- Holds the camera-side sockets in the upright of a camera head. Origin: outer face, middle of one long edge; from inside, u down, v right.
- BNC 1/2-28 with flat, nut Ø15.5: (41.5, 12.5), (23, 12.5), (23, 31).
- Sizes u × v: HDMI 5.6 × 15 (42, 31), M3 (33.5, 31), head Ø5.7; RJ45 16.5 × 16 (−40.5, 13.5), (−40.5, 33.5); USB 5.8 × 13.1 (−26, 23.5); slide switch 5 × 11 (−16.5, 12); DIP 9.8 × 12.3 (−14.3, 35).
- Round: Ø12 (7.5, 11.5), (7.5, 35.5); Ø6 (−3.8, 35); Ø10 (−6.5, 11.5).
- Board posts Ø4.2: (11.2, 23.5), (−25.5, 9), (−25.5, 38).
- Frame at v 0: tapped M3 at u 13 and −21, 20.5 inside.
- Must close a window u ±50, v 4 to 42.5.
- Slides in along v; above u −33 a shaft reaches within 17.5 of the face. From u −30.5 to −24.5 a cast lug of the frame reaches within 25.2.
- 2,000 yearly, indoors.

The panel must carry thirteen sockets and switches, close a window and slide past a shaft end. One bent sheet does all three: 1.2 mm DC01, laser-cut, bent once and powder-coated.

The face is 106 × 45 mm, so it overlaps the window by 3 mm at each end and 2.5 mm at the outer edge. The foot is 24 mm deep where the two screws hold it. Above u −27 it is cut back to 15.5 mm, which passes the shaft with 2 mm to spare; at full depth the panel could not be slid in. The full depth passes the cast lug with 1.2 mm; a foot of 25 mm would pass it with only 0.2 mm, which the coating and the casting's tolerance can use up. The 24 mm still leave 1.8 mm of sheet beyond the screw holes.

The BNC holes have flats against the bayonet's twist. Other cut-outs have 0.2 mm of play all round, so the soldered sockets find their places together.

The BNC nut at (23, 31) and the head of the HDMI's M3 screw need 10.6 mm between centres. At the brief's places they would have 10.5 and overlap by 0.1 mm. So the HDMI cut-out and its M3 hole stand together 0.5 mm further down, at (42.5, 31) and (34, 31), which leaves 0.4 mm between nut and head; the HDMI socket hangs on a lead and follows. The BNC hole stays at the brief's place: its socket goes in from behind, and its Ø15 flange passes the board's edge at u 15 with only 0.5 mm.

CAD program (build123d, mm):

```python
"""Arm panel."""

import math
from build123d import *

CLEAR = {3: 3.4, 4: 4.5, 5: 5.5}
PLATE_TOP = 7
GUARD_X = 50
GUARD_Z = 13
MOTOR_Z = 24
MOTOR_HOLES = 31
MOTOR_PILOT = 22
BRACKET_T, BRACKET_HALF, BRACKET_H, BRACKET_FOOT = 1.5, 21, 45, 22
BRACKET_SLOT_X, BRACKET_SLOT_Z, BRACKET_SLOT_L = 11, 17.5, 7.4
TRAY_SQUARE = 38
ARM_PANEL_SCREWS = ((38.5, 141), (38.5, 175))
PANEL_T = 1.2
CLINCH_D = 4.2
BASE_PANEL_HALF = 55
BASE_PANEL_H = 49.5
BASE_PANEL_FOOT = 26
BASE_FOOT_HALF = 53.4
BASE_PANEL_SCREWS, BASE_PANEL_TIES = ((-30, 21), (30, 21)), ((-17, 44), (17, 44))
ARM_PANEL_Y, ARM_PANEL_Z, ARM_PANEL_HALF, ARM_PANEL_H, ARM_PANEL_FOOT = 59, 154, 53, 45, 24  # the foot passes the frame's cast lug with 1.2
ARM_FOOT_END, ARM_FOOT_NARROW = -27, 15.5  # the foot is cut back for the shaft's end
SOCKETS = {
    "BNC socket": (9.6, None, 27, 8.3, None, 8),
    "HDMI socket": (15, 5.6, 13, 14, 4.6, 7),
    "RJ45 socket": (16, 16.5, 16.5, 11.7, 7, 13),
    **dict.fromkeys(("Mini DIN socket", "Zoom socket"), (12, None, 12.5, 9.5, None, 7)),  # mini-DIN: eight pins for the remote lead, four for the zoom encoder
    "DC socket": (10, None, 13, 5.7, None, 9),
    "Tally jack": (6, None, 13.5, 3.6, None, 11),
    "USB socket": (13.1, 5.8, 13, 12.5, 5.1, 9),
    "Voltage switch": (11, 5, 12.5, 7, 2.6, 1.5),
    "DIP switch": (12.3, 9.8, 12, 10, 4, 1),
    "Power switch": (14, 9, 13.5, 11, 6.5, 1),
    "Terminal block": (21, 11, 28, 3, 3, 6),
    "IR receiver": (6, None, 12.5, 0, None, 0),
}
BNC_THREAD = 12.7
BNC_FLAT = 5.8
HDMI_SCREW = 8.5
BASE_PORTS = (("BNC socket", -39, 17), ("BNC socket", 20, 16.5), ("BNC socket", 30, 32), ("HDMI socket", -43, 36.5), ("RJ45 socket", 44.6, 17.8), ("RJ45 socket", -21.5, 27.1),
              ("Power switch", -16, 12.5), ("DC socket", -1, 16), ("Terminal block", 1, 28.5), ("IR receiver", 49, 31.5))
ARM_PORTS = (("BNC socket", 41.5, 12.5), ("BNC socket", 23, 12.5), ("BNC socket", 23, 31), ("HDMI socket", 42.5, 31), ("RJ45 socket", -40.5, 13.5), ("RJ45 socket", -40.5, 33.5),
             ("Mini DIN socket", 7.5, 11.5), ("Zoom socket", 7.5, 35.5), ("USB socket", -26, 23.5), ("Tally jack", -3.8, 35), ("DC socket", -6.5, 11.5),
             ("Voltage switch", -16.5, 12), ("DIP switch", -14.3, 35))  # the HDMI's screw head clears the BNC nut by 0.4
BASE_POSTS, ARM_POSTS = ((-29.3, 9), (9, 9), (30.3, 9), (42, 38.5)), ((11.2, 23.5), (-25.5, 9), (-25.5, 38))
TRAY_T, TRAY_R, TRAY_Z, TRAY_FRONT, TRAY_REAR, TRAY_END, TRAY_TIP, TRAY_LEG_H = 5, 7, -55, -37, 85, 139, 157.5, 83
LOBE_HALF = 34
LOBE_TIP_HALF = 15
CAMERA_SLOT_W = 6.6
CAMERA_SLOTS = (61, 101)


def tan(degrees):
    return math.tan(math.radians(degrees))


def polar(r, degrees, centre=(0, 0)):
    return centre[0] + r * math.cos(math.radians(degrees)), centre[1] + r * math.sin(math.radians(degrees))


def ring(r, count, first=0):
    return [polar(r, first + k * 360 / count) for k in range(count)]


def box(x0, x1, y0, y1, r=0):
    return [(x0, y0, r), (x1, y0, r), (x1, y1, r), (x0, y1, r)]


def both(half):
    """A right half, from bottom to top, and its mirror image."""
    return [*half, *((-p[0], *p[1:]) for p in reversed(half))]


def corners(points):
    """Each corner as (place, radius, way in, way out, turn in radians)."""
    spots = [Vector(p[0], p[1]) for p in points]
    for k, p in enumerate(points):
        a, b = (spots[k] - spots[k - 1]).normalized(), (spots[(k + 1) % len(spots)] - spots[k]).normalized()
        yield spots[k], p[2] if len(p) > 2 else 0, a, b, math.atan2(a.cross(b).Z, a.dot(b))


def inset(points, by, least=0.5):
    """The outline moved inward, with concentric corners."""
    moved = []
    for spot, r, a, b, turn in corners(points):
        p = spot + Vector(-a.Y - b.Y, a.X + b.X) * (by / (1 + a.dot(b)))
        moved.append((p.X, p.Y, max(r - math.copysign(1, turn) * by, least) if r else 0))
    return moved


def rim(points):
    """The closed wire of an outline."""
    ends, edges = [], []
    for spot, r, a, b, turn in corners(points):
        reach = r * math.tan(abs(turn) / 2)
        middle = spot + (b - a).normalized() * r * (1 / math.cos(turn / 2) - 1) if reach > 1e-6 else None
        ends.append((spot - a * reach, middle, spot + b * reach))
    for (start, middle, end), after in zip(ends, ends[1:] + ends[:1]):
        if middle is not None:
            edges.append(Edge.make_three_point_arc(start, middle, end))
        if (after[0] - end).length > 1e-6:
            edges.append(Edge.make_line(end, after[0]))
    return Wire(edges)


def sketch(points, z=0, plane=Plane.XY):
    return plane.offset(z) * Face(rim(points))


def prism(points, z0, z1, draft=0, plane=Plane.XY):
    """The outline at z0 drawn to z1, narrowing by the draft."""
    if not draft:
        return Solid.extrude(sketch(points, z0, plane), plane.z_dir * (z1 - z0))
    narrow = inset(points, abs(z1 - z0) * tan(draft), 0.2)
    return Solid.make_loft([plane.offset(z0) * rim(points), plane.offset(z1) * rim(narrow)], ruled=True)


def turned(profile, plane=Plane.XY, at=(0, 0), angle=360):
    """A profile of (r, z) corners revolved about the plane's normal."""
    return plane * (Pos(*at) * Solid.revolve(sketch(profile, 0, Plane.XZ), angle, Axis.Z))


def pegs(d, z0, z1, spots=((0, 0),), draft=0, plane=Plane.XY):
    """Round bosses or holes, d across at z0 and narrowing toward z1."""
    far = d / 2 - abs(z1 - z0) * tan(draft)
    return [turned([(0, z0), (d / 2, z0), (far, z1), (0, z1)], plane, spot) for spot in spots]


def slot(x0, x1, y, w):
    """A round-ended slot along x, by its overall ends."""
    return box(x0, x1, y - w / 2, y + w / 2, w / 2)


def join(*bodies, mode=Mode.ADD):
    add([s for body in bodies for s in (body if isinstance(body, list) else [body])], mode=mode)


def cut(*tools):
    join(*tools, mode=Mode.SUBTRACT)


def bent(plate, flange, t, r):
    """Sheet with one square bend along x: the plate lies on z = 0, the flange stands behind y = 0. Both outlines start and end at the bend."""
    x0, x1 = plate[-1][0], plate[0][0]
    quarter = Solid.revolve(sketch(box(x0, x1, 0, t), -(r + t), Plane.XZ), -90, Axis((0, r + t, r + t), (1, 0, 0)))
    return [prism(plate, 0, t), quarter, prism(flange, 0, -t, plane=Plane.XZ)]


def socket_hole(kind, x, y, turn=False):
    """A round hole is (x, y, d); any other is an outline."""
    w, h = SOCKETS[kind][:2]
    if kind == "BNC socket":  # with a flat, against the bayonet's twist
        r = BNC_THREAD / 2 + 0.1
        end = math.degrees(math.asin((BNC_FLAT + 0.1) / r))
        return [(x + p[0], y + p[1], *p[2:]) for p in both([(r, -r, r), (r, r * tan(end / 2), r), polar(r, end)])]
    if h is None:
        return x, y, w + 0.4
    w, h = (h, w) if turn else (w, h)
    return box(x - w / 2 - 0.2, x + w / 2 + 0.2, y - h / 2 - 0.2, y + h / 2 + 0.2, 0.2)


def sheet_holes(holes, z0, z1, plane=Plane.XY):
    return [prism(h, z0, z1, plane=plane) if isinstance(h, list) else pegs(h[2], z0, z1, [h[:2]], plane=plane)[0] for h in holes]


def leaf(half, start, end, r):
    return [(half, start), (half, end, r), (-half, end, r), (-half, start)]


def tray_deck(edge=0, start=TRAY_R + TRAY_T):
    middle = (TRAY_FRONT + TRAY_REAR) / 2
    lobe = [(LOBE_HALF, TRAY_END, 8), (LOBE_TIP_HALF, TRAY_TIP, 16)]
    tip = [(middle + x, *rest) for x, *rest in both(lobe)]
    deck = [(TRAY_REAR, start), (TRAY_REAR, TRAY_END, 12), *tip, (TRAY_FRONT, TRAY_END, 12), (TRAY_FRONT, start)]
    return inset(deck, edge) if edge else deck


MOTOR_SCREWS = ring(MOTOR_HOLES / math.sqrt(2), 4, 45)
GUARD_SCREWS = [(s * GUARD_X, GUARD_Z - PLATE_TOP) for s in (-1, 1)]
BASE_HDMI_SCREW, ARM_HDMI_SCREW = (BASE_PORTS[3][1], BASE_PORTS[3][2] - HDMI_SCREW), (ARM_PORTS[3][1] - HDMI_SCREW, ARM_PORTS[3][2])
ARM_FOOT = [*leaf(ARM_PANEL_HALF, 2 * PANEL_T, ARM_PANEL_FOOT, 2)[:2], (ARM_FOOT_END, ARM_PANEL_FOOT, 2), (ARM_FOOT_END, ARM_FOOT_NARROW, 2), *leaf(ARM_PANEL_HALF, 2 * PANEL_T, ARM_FOOT_NARROW, 2)[2:]]
SHEETS = {
    "motor bracket": dict(t=BRACKET_T, r=BRACKET_T, plate=leaf(BRACKET_HALF, 2 * BRACKET_T, BRACKET_H, 3), flange=leaf(BRACKET_HALF, 2 * BRACKET_T, BRACKET_FOOT, 3),
                          holes=[(0, MOTOR_Z, MOTOR_PILOT + 0.5), *((x, MOTOR_Z + y, CLEAR[3]) for x, y in MOTOR_SCREWS)],
                          flange_holes=[slot(s * BRACKET_SLOT_X - BRACKET_SLOT_L / 2, s * BRACKET_SLOT_X + BRACKET_SLOT_L / 2, BRACKET_SLOT_Z, CLEAR[3]) for s in (-1, 1)]),
    "base panel": dict(t=PANEL_T, r=PANEL_T, flange=leaf(BASE_FOOT_HALF, 2 * PANEL_T, BASE_PANEL_FOOT, 2),
                       plate=both([(BASE_FOOT_HALF, 2 * PANEL_T), (BASE_FOOT_HALF, 3 * PANEL_T), (BASE_PANEL_HALF, 5 * PANEL_T, 1), (BASE_PANEL_HALF, BASE_PANEL_H, 2)]),
                       holes=[*(socket_hole(*port) for port in BASE_PORTS), *((*p, CLINCH_D) for p in BASE_POSTS), *((*p, CLEAR[3]) for p in (*GUARD_SCREWS, *BASE_PANEL_TIES, BASE_HDMI_SCREW))],
                       flange_holes=[(*p, CLEAR[3]) for p in BASE_PANEL_SCREWS]),
    "arm panel": dict(t=PANEL_T, r=PANEL_T, plate=leaf(ARM_PANEL_HALF, 2 * PANEL_T, ARM_PANEL_H, 2), flange=ARM_FOOT,
                      holes=[*(socket_hole(*port, True) for port in ARM_PORTS), *((*p, CLINCH_D) for p in ARM_POSTS), (*ARM_HDMI_SCREW, CLEAR[3])],
                      flange_holes=[(ARM_PANEL_Z - z, ARM_PANEL_Y - y, CLEAR[3]) for y, z in ARM_PANEL_SCREWS]),
    "tray": dict(t=TRAY_T, r=TRAY_R, plate=tray_deck(),
                 flange=[(TRAY_REAR, TRAY_R + TRAY_T), (TRAY_REAR, TRAY_LEG_H - 25, 15), (TRAY_REAR - 20, TRAY_LEG_H, 15), (TRAY_FRONT, TRAY_LEG_H, 8), (TRAY_FRONT, TRAY_R + TRAY_T)],
                 holes=[slot(TRAY_FRONT + 14, TRAY_REAR - 14, y, CAMERA_SLOT_W) for y in CAMERA_SLOTS],
                 flange_holes=[slot(TRAY_FRONT + 9, TRAY_REAR - 30, -TRAY_Z + s * TRAY_SQUARE / 2, CLEAR[5]) for s in (-1, 1)]),
}


def sheet_piece(t, r, plate, flange, holes, flange_holes):
    with BuildPart() as piece:
        add(bent(plate, flange, t, r))
        cut(sheet_holes(holes, 0, t), sheet_holes(flange_holes, 0, -t, Plane.XZ))
    return piece.part


result = sheet_piece(**SHEETS['arm panel'])
```
